An oil tank on a vacuum pump has a round service opening at one end, with a wire-mesh demister deep inside. One part should close the opening and hold the demister. Datum: the inner face of the circlip that retains the part; depths go inwards.
- Tank bore: 52 mm, ending at a shoulder 6.6 mm deep. Beyond it the passage is 48 mm wide.
- Seal: O-ring 48.5 × 2 mm, about 25% squeeze.
- Demister: 40 mm in diameter, 16 mm thick, with a 10 mm hole. Its far face rests on a bulkhead 53.85 mm deep. Gas must reach its whole near face as far as possible.
- Pressure: up to 0.6 bar inside, so 130 N against the circlip.
- Oil mist at 80 °C. The user must be able to pull the part out with common tools.
- Yearly need: 3,000.

Sealing the bore and reaching the demister are both round jobs on one axis, so I turn a disc and stem in one piece. Aluminium 6061-T6 does not rust and cuts fast, which matters with this much to remove from the bar.

The disc is 51.9 mm across and 6.5 mm thick, 0.1 mm less than the depth to the shoulder. Its groove is 2.7 mm wide with a 49 mm floor; that leaves 1.5 mm for the 2 mm cord, a 25% squeeze. A small chamfer on the inner edge starts it into the bore.

The stem is 16 mm thick and ends in a step at 37.85 mm, which traps the 16 mm demister against the bulkhead. A stem this slim covers little of the mesh. Its 10.1 mm tip enters the demister's hole and grips it, so both come out together. The outer face has an M6 thread, 10 mm deep: any M6 screw is the puller.

The part in CadQuery (millimetres):

```python
"""End plug."""

from math import radians, tan
import cadquery as cq

GROOVE_H = 1.5
END_FACE = -177.5
END_BORE = 52
CLIP_EDGE = 4.5
CLIP_W = 2.15
PLUG_T = 6.5
PLUG_X = END_FACE + CLIP_EDGE + CLIP_W
DEMISTER_BORE = 10
DEMISTER_T = 16
DEMISTER_SEAT = -117
PLUG_D, PLUG_LAND, PLUG_GROOVE, PLUG_STEM, PLUG_TIP, PULLER_TAP = END_BORE - 0.1, 1.7, 2.7, 16, 10, (6, 1, 10)


def turned(*profile):
    """A profile of (radius, z), revolved."""
    return cq.Workplane("XZ").polyline(profile).close().revolve(360, (0, 0), (0, 1))


def tube(outside, inside, length):
    return cq.Workplane("XY").circle(outside / 2).circle(inside / 2).extrude(length)


def drill(d, depth):
    """Holes that end in a drill's point."""
    return turned((0, 0), (d / 2, 0), (d / 2, depth), (0, depth + d / 2 / tan(radians(70))))


def tap(d, pitch, depth):
    return cq.Workplane("XY").circle(d / 2).extrude(depth).union(drill(d - pitch, depth + 2 * pitch))


def plug_profile():
    """From the tip that carries the demister to the rim."""
    r, stem, tip, shoulder = PLUG_D / 2, PLUG_STEM / 2, DEMISTER_BORE / 2 + 0.05, DEMISTER_SEAT - DEMISTER_T - PLUG_X
    return [(tip - 1, shoulder + PLUG_TIP), (tip, shoulder + PLUG_TIP - 2), (tip, shoulder), (stem, shoulder), (stem, PLUG_T), (r - 0.4, PLUG_T), (r, PLUG_T - 0.8), (r, 0)]


plug = (
    turned((0, 0), *reversed(plug_profile()), (0, plug_profile()[0][1]))
    .cut(tube(END_BORE, END_BORE - 2 * GROOVE_H, PLUG_GROOVE).translate((0, 0, PLUG_LAND)))
    .cut(tap(*PULLER_TAP))  # a screw in it draws the plug out
)

result = plug
```
